This is the glossy black panel on the front of an outdoor wall charger. It hides eight housing screws and comes off only for service.

Datum: the housing's centre, y up. The panel lies in a recess 2.5 mm deep in a polycarbonate shell and must end flush. The recess is an hourglass: 146.4 mm wide at the waist, sides hollowed at R429.8, 319.4 mm high, ends bowed at R1500.2, corners R41.2; its walls open outward by 2°. Behind the middle of the panel's top edge, the recess floor has a pocket for the stub of a gate, 14 mm wide, 4 mm high and 0.7 mm deep.

A light ring, 114 mm across, stands through the panel at (0, −90.5). Six reclosable pads, 19 mm across and 45 N each, hold the panel from behind at (±72, ±112) and (±55, 0), level with the recess floor. A blade pushed in under the bottom edge pries it off.

Sun, rain, −25 to +45 °C. 20,000 a year.

The panel is moulded in polycarbonate, like the shell round it, so both grow alike with temperature over a length of 319 mm. A polished cavity gives the gloss without paint. The grade must be black and UV-stabilised, as plain polycarbonate dulls and turns brittle in the sun.

It is a flat plate 2.5 thick, which fills the recess flush. Its outline is 0.2 smaller than the recess all round. The edge leans in by 2° toward the face, for release from the mould, so the gap opens to just under 0.4 at the front.

The hole for the light ring is 114.4 at the back, 0.2 clear all round, and widens slightly forward.

The back is plain. The six pads stick to it anywhere, so it needs no clips or bosses, which could show as sink marks on a glossy face. Together they hold 270 N, but a blade at one edge parts them one after another.

The gate is 12 wide and laps the back of the top edge, so it leaves no mark on the face. Its stub, trimmed to under 0.7, sinks into the pocket in the recess floor. The melt parts round the light ring's hole and meets again below it, which leaves a weld line across the 11.8 mm strip there; to hide it on a glossy black face, the cavity must be heated while it fills.

The part in build123d (millimetres):

```python
"""Fascia."""

from math import radians, sqrt, tan
from build123d import *

FASCIA = (73, 159.5, -430, 1500, 41)
DRAFT = 1
PLAY = 0.2
FASCIA_T = 2.5
SOCKET_Y = -90.5
RING_R, RING_W = 55.5, 3
BASE = (Align.CENTER, Align.CENTER, Align.MIN)
CUT = Mode.SUBTRACT


def outline(sizes, inset=0):
    """Eight tangent arcs: bowed or hollow sides, bowed ends and round corners."""
    w, h, side, end, corner = (size - inset for size in sizes)
    a, b = Vector(w - side, 0), Vector(0, h - end)
    ra, rb, span, way = abs(side - corner), end - corner, (b - a).length, (b - a).normalized()
    along = (ra**2 - rb**2 + span**2) / (2 * span)
    c = max((a + way * along + Vector(-way.Y, way.X) * s * sqrt(ra**2 - along**2) for s in (-1, 1)), key=lambda v: v.Y)
    p, q = a + (c - a).normalized() * abs(side), b + (c - b).normalized() * end
    with BuildSketch() as plan:
        with BuildLine():
            for s in (-1, 1):
                ThreePointArc((s * p.X, -p.Y), (s * w, 0), (s * p.X, p.Y))
                ThreePointArc((-q.X, s * q.Y), (0, s * h), (q.X, s * q.Y))
                for t in (-1, 1):
                    RadiusArc((s * p.X, t * p.Y), (s * q.X, t * q.Y), -s * t * corner)
        make_face()
    return plan.face()


def drafted(face, z0, z1, draft=DRAFT):
    """The face at z0, drawn to z1 and narrowing on the way (widening with a negative draft)."""
    face = face if face.normal_at().Z > 0 else -face
    solid = Solid.extrude(face, (0, 0, abs(z1 - z0)))
    if draft:
        sides = [f for f in solid.faces() if abs(f.normal_at().Z) < 0.5]
        solid = solid.draft(sides, Plane.XY, draft)
    return Pos(0, 0, z0) * (solid if z1 > z0 else solid.mirror(Plane.XY))


def post(d, z0, z1, draft=DRAFT, mode=Mode.ADD):
    """A boss or a cored hole at each current place: d across at z0, narrowing toward z1 (widening with a negative draft)."""
    with Locations(Location((0, 0, z0), (0 if z1 > z0 else 180, 0, 0))):
        if draft:
            Cone(d / 2, d / 2 - abs(z1 - z0) * tan(radians(draft)), abs(z1 - z0), align=BASE, mode=mode)
        else:
            Cylinder(d / 2, abs(z1 - z0), align=BASE, mode=mode)


with BuildPart() as fascia:
    add(drafted(outline(FASCIA), 0, FASCIA_T, 2))
    with Locations((0, SOCKET_Y)):
        post(2 * RING_R + RING_W + 2 * PLAY, 0, FASCIA_T, -DRAFT, CUT)

result = fascia.part
```
